This shaft carries a toy car's drive from the dry gearbox out to the wet track sprocket. It's pushed in from outside, through a seal that's already fitted, and mustn't cut it.

Distances from the car's middle along the shaft:
- output gear, 18 to 28.5, with a 2.6 mm square bore
- bushes of 4 mm bore at 28.7 to 32.7 and 53.2 to 57.2
- O-ring, 4 mm bore and 2.5 cord, between 57.2 and 60.5, in a seat of 8.35 mm bore
- sprocket centred at 71.2, with a hexagon pocket 6.15 across flats and 6.2 long, and a 4.3 mm bore inboard of it

Torque peaks at 0.105 N m, and the free speed is about 1,170 rpm. The track pulls sideways on the sprocket with about 20 N. Salt water and sand outside. 200,000 a year, two per car.

Both ends must drive without loose keys or pins, and the outer end stands in salt water. Stainless 304 wire, cold headed, gives a square, a round shank and a hexagon head in one piece with hardly any waste. At 200,000 a year that beats turning and milling.

The shank is 3.95 mm, a running fit in the 4 mm bushes. The sprocket's middle stands 16 mm from the outer bush's, so 20 N bends the shaft with 320 N mm, or 53 MPa. The square, 2.5 mm across flats, sees 32 MPa in torsion.

A sharp 2.5 mm square would measure 3.5 mm over its corners. The seat squeezes the O-ring's bore to about 3.35 mm (8.35 less two cords), so I round the corners to a 3.3 mm neck. That leaves only 0.025 mm a side, and a thick ring or a shaft held off centre will still rub on them. A tapered tip finds the gear, and a 0.8 mm ramp then opens the ring onto the full shank.

Flats that ended square just ahead of the ramp would leave a step 0.4 mm high, whose sharp rim would face the ring and could nick it. So the ramp's cone runs on down into the flats and meets them about 1 mm sooner, without a step. That stretch lies in the mouth of the gear's bore, which flares to 3.5 mm over its last millimetre and clears the cone by over 0.1 mm a side.

The hexagon is 6 mm across and 6 mm long. The sprocket traps it, so the shaft can't work out.

The part in build123d (millimetres):

```python
"""Output shaft. z = 0 is its inner tip, 19.5 mm from the car's middle, and z runs outward."""

from build123d import *

TRACK_X = 71.2
SHAFT_D, SHAFT_TIP_X, SQUARE_AF, SQUARE_L, HEX_AF, HEX_L = 3.95, 19.5, 2.5, 9.1, 6, 6
NECK_D, NECK_RAMP, SHAFT_LEAD = 3.3, 0.8, (0.5, 0.9)  # the square's corners pass inside the seal, and a ramp opens it; the point, across and along


def shaft_length():
    return TRACK_X + HEX_L / 2 - SHAFT_TIP_X


def neck_profile():
    """(r, z) of the neck before its flats are cut, from the tip to an end inside the ramp."""
    neck, end = NECK_D / 2, SQUARE_L + NECK_RAMP / 2
    return [(0, 0), (neck - SHAFT_LEAD[0], 0), (neck, SHAFT_LEAD[1]), (neck, end), (0, end)]


def shank_profile():
    """(r, z) from inside the square to the head. The ramp runs on down into the flats, so that no step faces the seal."""
    neck, r, foot = NECK_D / 2, SHAFT_D / 2, SQUARE_L - 2 * NECK_RAMP
    return [(0, foot), (3 * neck - 2 * r, foot), (r, SQUARE_L + NECK_RAMP), (r, shaft_length() - HEX_L)]


head = shaft_length() - HEX_L
with BuildPart() as shaft:
    with BuildSketch(Plane.XZ):
        Polygon(*neck_profile(), align=None)
    revolve(axis=Axis.Z)
    with BuildSketch():
        Circle(SHAFT_D)
        Rectangle(SQUARE_AF, SQUARE_AF, mode=Mode.SUBTRACT)
    extrude(amount=SQUARE_L + NECK_RAMP, mode=Mode.SUBTRACT)
    with BuildSketch(Plane.XZ):
        Polygon(*shank_profile(), (0, head), align=None)
    revolve(axis=Axis.Z)
    with BuildSketch(Plane.XY.offset(head)):
        RegularPolygon(HEX_AF / 2, 6, major_radius=False)
    extrude(amount=HEX_L)

result = shaft.part
```
